- Turns the faceplate of a rotary table by 4° for each turn of the handwheel.
- Datum: the faceplate's axis and work surface; depths run downwards.
- Worm: nitrided and polished, single start, module 4, 5° lead angle, 53.9 mm over its tips. Its axis is 200.6 mm from the datum axis and 94.8 mm deep.
- Faceplate: flat seat 82.8 mm deep, out to 172 mm radius; register 283.8 mm across and 8 mm long; six M8 threads, 19 mm deep, on 152 mm radius.
- The wheel must be set true to the axis at assembly: 0.01 mm of error at the teeth reads as 11″.
- Room: 185 mm radius, floor 122 mm deep, screw heads included.
- Tooth force: 550 N when milling an arc against 100 Nm; 3.6 kN if the operator pulls 200 N against a jam.
- Runs in fluid grease. Yearly need: 40.

Four degrees a turn from a single-start worm means 90 teeth. CuSn12 runs well against the nitrided worm, and the wheel is turned from a spun ring.

It is 363.4 mm across and 24 mm wide. The gaps are throated, so their floors follow the worm's curve and the teeth bear over their width rather than at a point. They are milled to the worm's form. At the root a tooth is about 9 mm thick, so 3.6 kN makes a mean shear of 3,600 / (24 × 9) = 17 MPa.

The 284 mm bore has 0.1 mm of play all round on its register, and the six screw holes are 9 mm for M8. The ring can therefore be tapped true by an indicator before it is tightened. About 16 mm of bronze remains between the screw holes and the tooth roots.

Backlash is 0.2 mm, nearly 4′ at this radius, so settings must be approached from one side.

The part in build123d (millimetres):

```python
"""Worm wheel."""

import math
from collections import namedtuple
from build123d import *

Turned = namedtuple("Turned", "outside inside grooves", defaults=((), ()))  # (radius, z) outlines; grooves as (root diameter, z, width)
Holes = namedtuple("Holes", "name kind d depth places along counterbore countersink pitch", defaults=((0, 0, -1), None, None, None))
COARSE = {3: 0.5, 4: 0.7, 5: 0.8, 6: 1, 8: 1.25, 10: 1.5, 12: 1.75}
PZ = (0, 0, 1)
UP = (Align.CENTER, Align.CENTER, Align.MIN)


def polar(r, angle, *z):
    return (r * math.cos(math.radians(angle)), r * math.sin(math.radians(angle)), *z)


def tan(angle):
    return math.tan(math.radians(angle))


def steps(z, *rungs, edge=0.5):
    """Outline of a stepped shaft from (diameter, end) rungs, with its edges broken; of a bore, if edge is negative."""
    points, sizes = [], [None, *(d for d, _ in rungs), None]
    for before, (d, end), after in zip(sizes, rungs, sizes[2:]):
        first, last = (edge * bool(d and (other is None or (d - other) / edge > 2)) for other in (before, after))
        points += [(d / 2 - first, z), (d / 2, z + abs(first)), (d / 2, end - abs(last)), (d / 2 - last, end)]
        z = end
    return list(dict.fromkeys(points))


class WormPair:
    """A right-hand worm and its throated wheel, 20 degrees."""

    def __init__(self, module, starts, teeth, helix, length, face, shift=0, backlash=0.2):
        self.module, self.starts, self.teeth, self.helix, self.length, self.face = module, starts, teeth, helix, length, face
        self.shift, self.backlash, self.ratio = shift, backlash, starts / teeth
        self.lead = math.pi * module * starts / math.cos(math.radians(helix))
        self.worm_r, self.wheel_r = self.lead / tan(helix) / math.tau, self.lead / self.ratio / math.tau
        self.centres = self.worm_r + self.wheel_r + shift * module
        self.worm_d, self.wheel_d = 2 * (self.worm_r + module), 2 * (self.wheel_r + (1 + shift) * module)
        self.depth = 2.25 * module
        self.root_width = self.lead / starts / 2 - 2.5 * module * tan(20)


TABLE_GEAR = WormPair(4, 1, 90, 5, 56, 24, shift=-0.75)
ECCENTRIC = 7
ECCENTRIC_ANGLE = 255
SLEEVE_W = -88
WORM_W = SLEEVE_W + polar(ECCENTRIC, ECCENTRIC_ANGLE)[1]
REGISTER_R = 142
WHEEL_SCREW_R = 152
WHEEL_TOP = WORM_W + TABLE_GEAR.face / 2


def frame(at, z, x=None):
    return Location(Plane(at, x_dir=x, z_dir=z))


def ring(r, z, angles):
    return [polar(r, a, z) for a in angles]


def spin(points, mode=Mode.ADD):
    with BuildSketch(Plane.XZ) as section:
        with BuildLine():
            Polyline(*points, close=True)
        make_face()
    revolve(section.sketch, Axis.Z, mode=mode)


def turn(shape):
    (_, z0), (_, z1) = shape.outside[0], shape.outside[-1]
    spin([(0, z0), *shape.outside, (0, z1)])
    if shape.inside:
        spin([(0, shape.inside[0][1]), *shape.inside, (0, shape.inside[-1][1])], Mode.SUBTRACT)
    for d, z, width in shape.grooves:
        spin([(d / 2, z), (d, z), (d, z + width), (d / 2, z + width)], Mode.SUBTRACT)


def drill(table):
    for h in table:
        with Locations(*[frame(p, h.along) for p in h.places]):
            Cylinder(h.d / 2, h.depth, align=UP, mode=Mode.SUBTRACT)
            if h.kind == "tap":
                pitch = h.pitch or COARSE[h.d]
                Cylinder(round(h.d - pitch - 0.001, 1) / 2, h.depth + 3 * pitch, align=UP, mode=Mode.SUBTRACT)
            if h.counterbore:
                Cylinder(h.counterbore[0] / 2, h.counterbore[1], align=UP, mode=Mode.SUBTRACT)
            if h.countersink:
                Cone(h.countersink / 2, 0, h.countersink / 2, align=UP, mode=Mode.SUBTRACT)


def cut_teeth(pair, z, first=0, count=None):
    """The throated gaps that the worm sweeps out of its wheel, whose middle plane is z; the first gap points along that angle."""
    reach, rim = pair.worm_r + 1.25 * pair.module, pair.wheel_d / 2 + 0.3

    def flank(r, h, side):
        angles = []
        for a in (k / 500 for k in range(-250, 251)):
            from_worm = math.hypot(pair.centres - r * math.cos(a), h)
            if from_worm < reach + 1e-6:
                thread = (pair.lead / pair.starts / 2 + pair.backlash) / 2 - (from_worm - pair.worm_r) * tan(20)
                angles.append(side * a + (thread - side * (r * math.sin(a) - pair.lead * math.asin(h / from_worm) / math.tau)) / pair.wheel_r)
        return polar(r, first + side * math.degrees(max(angles)), z + h)

    sections = []
    for h in (k * (pair.face + 0.5) / 6 for k in range(-3, 4)):
        root = pair.centres - math.sqrt(reach**2 - h**2)
        left, right = ([flank(root + share * (rim - root), h, side) for share in (0, 0.1, 0.3, 0.65, 1)] for side in (-1, 1))
        flanks = [Edge.make_spline(points, parameters=[0, 1, 2, 3, 4]) for points in (left, right)]
        sections.append(Wire([flanks[0], Edge.make_line(left[-1], right[-1]), flanks[1], Edge.make_line(right[0], left[0])]))
    gap = Solid.make_loft(sections)
    add([Rot(0, 0, 360 * k / pair.teeth) * gap for k in range(count or pair.teeth)], mode=Mode.SUBTRACT)


WHEEL_ANGLES = range(0, 360, 60)
TABLE_WHEEL = Turned(steps(WHEEL_TOP - TABLE_GEAR.face, (TABLE_GEAR.wheel_d, WHEEL_TOP), edge=0.1), steps(WHEEL_TOP - TABLE_GEAR.face, (2 * REGISTER_R, WHEEL_TOP), edge=-0.5))
TABLE_WHEEL_HOLES = [Holes("screws", "drill", 9, TABLE_GEAR.face, ring(WHEEL_SCREW_R, WHEEL_TOP - TABLE_GEAR.face, WHEEL_ANGLES), PZ)]

with BuildPart() as wheel:
    turn(TABLE_WHEEL)
    cut_teeth(TABLE_GEAR, WORM_W)
    drill(TABLE_WHEEL_HOLES)

result = wheel.part
```
